The nose of a small robot rests on a free roller. This part hangs the roller under the circuit board. Datum: board underside, midway between two screw holes; y positive to the rear.

- Holes of 2.8 mm at x = ±8.2 in a 1.6 mm board, for 2.6 x 8 tapping screws from above.
- Roller axis at y = -7, 8.4 below the board. The roller is a double cone, 13 mm across at its middle and 4.4 at its ends, 21 long between shoulders. At each end is a stub axle, 3 mm across and 3.6 long. Roller and stubs are one piece of PA6.
- The roller is fitted from below without tools and turns freely, dry.
- The floor is 14.9 below the board; keep at least 2 mm clear of it.
- The floor pushes the roller up with 27 N when a card is plugged into the robot.
- Sensors begin at y = 9.5. Lamp leads, at x = ±16 to ±20, stand 0.9 mm out of the board from y = 8. Ahead of them there is room sideways to x = ±20.
- Make 30,000 a year.

Acetal suits both jobs here: it slides dry against the stubs, and it is springy enough for a snap. Each arm has an eye of 3.3 mm, open downward through a throat of 2.5 mm. The 3 mm stub forces its way up through it, at an estimated strain of 3.5 %. The floor then pushes the stub against the closed top of the eye, away from the throat.

The arms are 3.6 mm thick and 21.6 mm apart at the top, and leave the roller 0.4 mm on each side. They lean forward to reach the axis, and their toes stay 3.4 mm off the floor.

The load acts 3 mm ahead of the foot's front edge, so it pulls on the screws with 27 x 3/4 = 20 N, or 10 N each. They cut into bosses 8.4 mm deep. A 1.4 mm web behind the roller ties the bosses together. The thick roots of the arms are cored out from the top, and slides in the mould form the eyes.

The model, in FreeCAD:

```python
"""Roller fork. The top, z = 0, lies under the board; the arms lean forward."""

from math import radians, sin, tan
import FreeCAD as App
import Part
from FreeCAD import Vector

SIDES = (1, -1)  # the car's left, then its right
DRAFT = 0.6
TYRE_D = 43
AXLE_Z = TYRE_D / 2
MOTOR_H = 10
BOARD_T = 1.6
BOARD_TOP = AXLE_Z - MOTOR_H / 2
BOARD_UNDER = BOARD_TOP - BOARD_T
ROLLER_Y = -79
ROLLER_D = 13
STUB_D = 3
STUB_PLAY = 0.3
SNAP_GAP = 2.5
FORK_Y, FORK_W, FORK_T, FORK_GAP, FORK_ARM_T, FORK_EYE_R, FORK_TOE = -72, 8, 1.6, 21.6, 3.6, 4.2, 3.1
FORK_SCREW_X, FORK_BOSS_D, FORK_BOSS_H, FORK_PILOT, FORK_PILOT_DEPTH = 8.2, 5.6, 8.4, 2.1, 7.2
FORK_WEB_Y, FORK_WEB_T = 1, 1.4
FORK_EYE = (ROLLER_Y - FORK_Y, ROLLER_D / 2 - BOARD_UNDER)


def mirrored(half):
    """A whole outline from its left half."""
    return half + [(-x, y) for x, y in reversed(half)]


def polygon(points):
    """A closed wire through points."""
    return Part.makePolygon(points + points[:1])


def rounded(corners):
    """A face through corners (y, z, radius), across x."""
    points = [Vector(0, y, z) for y, z, _ in corners]
    bends = []
    for i, (_, _, r) in enumerate(corners):
        p = points[i]
        if not r:
            bends.append((p, p, p))
            continue
        a = (points[i - 1] - p).normalize()
        b = (points[(i + 1) % len(points)] - p).normalize()
        half = a.getAngle(b) / 2
        reach = r / tan(half)
        middle = p + (a + b).normalize() * (r / sin(half) - r)
        bends.append((p + a * reach, middle, p + b * reach))
    edges = []
    for i, (start, middle, end) in enumerate(bends):
        if corners[i][2]:
            edges.append(Part.Arc(start, middle, end).toShape())
        edges.append(Part.LineSegment(end, bends[(i + 1) % len(bends)][0]).toShape())
    return Part.Face(Part.Wire(edges))


def rectangle(x, y, length, width, z):
    """A rectangle centred on x, y; its length runs along x."""
    dx, dy = length / 2, width / 2
    return polygon([Vector(x - dx, y - dy, z), Vector(x + dx, y - dy, z),
                    Vector(x + dx, y + dy, z), Vector(x - dx, y + dy, z)])


def slot(x, y, width, length, z):
    """A slot centred on x, y; its overall length runs along y."""
    r = width / 2
    dy = length / 2 - r
    return Part.Wire([
        Part.LineSegment(Vector(x + r, y - dy, z), Vector(x + r, y + dy, z)).toShape(),
        Part.Arc(Vector(x + r, y + dy, z), Vector(x, y + dy + r, z), Vector(x - r, y + dy, z)).toShape(),
        Part.LineSegment(Vector(x - r, y + dy, z), Vector(x - r, y - dy, z)).toShape(),
        Part.Arc(Vector(x - r, y - dy, z), Vector(x, y - dy - r, z), Vector(x + r, y - dy, z)).toShape(),
    ])


def tapered(outline, x, y, dx, dy, depth, draft):
    """A solid from the outline at z = 0 down to depth, narrowing by draft."""
    inset = depth * tan(radians(draft))
    return Part.makeLoft([outline(x, y, dx, dy, 0),
                          outline(x, y, dx - 2 * inset, dy - 2 * inset, -depth)], True, True)


def fork_keyhole(length):
    """The roller's bearing and the throat that its stub snaps through, across x."""
    y, z = FORK_EYE
    # the stub bears on the top of the eye
    bearing = Part.makeCylinder((STUB_D + STUB_PLAY) / 2, length, Vector(0, y, z - STUB_PLAY / 2), Vector(1, 0, 0))
    throat = mirrored([(SNAP_GAP / 2, 0), (SNAP_GAP / 2, -STUB_D / 2 - 0.2), (STUB_D / 2 + 0.3, -FORK_EYE_R)])
    throat = Part.Face(polygon([Vector(0, y + dy, z + dz) for dy, dz in throat]))
    return bearing.fuse(throat.extrude(Vector(length, 0, 0)))


def fork_hollows():
    """The roots of the arms are cored out from the top"""
    return [tapered(slot, s * (FORK_GAP + FORK_ARM_T) / 2, -0.6, 1.4, FORK_W - 3.4, 3.4, 2 * DRAFT) for s in SIDES]


eye_y, eye_z = FORK_EYE
toe, outer = eye_z - FORK_TOE, FORK_GAP / 2 + FORK_ARM_T

profile = rounded([(FORK_W / 2, 0, 0), (-FORK_W / 2, 0, 0), (eye_y - FORK_EYE_R - 0.6, eye_z + 0.6, FORK_EYE_R), (eye_y - FORK_EYE_R + 1.4, toe, 1.2),
                   (eye_y + FORK_EYE_R - 1, toe, 1.2), (eye_y + FORK_EYE_R, eye_z - 0.6, 2), (FORK_W / 2 - 0.1, -FORK_T, 0)])
arm = profile.translated(Vector(FORK_GAP / 2 - 1, 0, 0)).extrude(Vector(FORK_ARM_T + 2, 0, 0))

# it thins toward the toe
lean = -toe * tan(radians(DRAFT))
front = [(FORK_GAP / 2, 0), (outer, 0), (outer - lean, toe), (FORK_GAP / 2 + lean, toe)]
front = Part.Face(polygon([Vector(x, -2 * FORK_W, z) for x, z in front]))
arm = arm.common(front.extrude(Vector(0, 4 * FORK_W, 0))).removeSplitter().Solids[0]

# the rims of both flanks, but for the top and the short edge at the back of the plate
arm_x = (FORK_GAP + FORK_ARM_T) / 2
rims = [e for e in arm.Edges if abs(e.CenterOfMass.x - arm_x) > 1 and e.CenterOfMass.z < -FORK_T]
arm = arm.makeFillet(0.9, rims)
arm = arm.cut(fork_keyhole(outer))

plate = tapered(rectangle, 0, 0, FORK_GAP + FORK_ARM_T, FORK_W, FORK_T, 2 * DRAFT)

# screw bosses, and the web behind the roller that ties them to each other
boss_r = FORK_BOSS_D / 2
bosses = [Part.makeCone(boss_r, boss_r - FORK_BOSS_H * tan(radians(DRAFT)), FORK_BOSS_H,
                        Vector(s * FORK_SCREW_X, 0, 0), Vector(0, 0, -1)) for s in SIDES]
web = tapered(rectangle, 0, FORK_WEB_Y, 2 * FORK_SCREW_X, FORK_WEB_T, FORK_BOSS_H, DRAFT)
pilots = [Part.makeCylinder(FORK_PILOT / 2, FORK_PILOT_DEPTH, Vector(s * FORK_SCREW_X, 0, -FORK_PILOT_DEPTH)) for s in SIDES]

fork = plate.multiFuse([arm, arm.mirror(Vector(0, 0, 0), Vector(1, 0, 0)), web] + bosses).removeSplitter()
for hole in pilots + fork_hollows():
    fork = fork.cut(hole)

result = fork.removeSplitter()
Part.show(result)
```
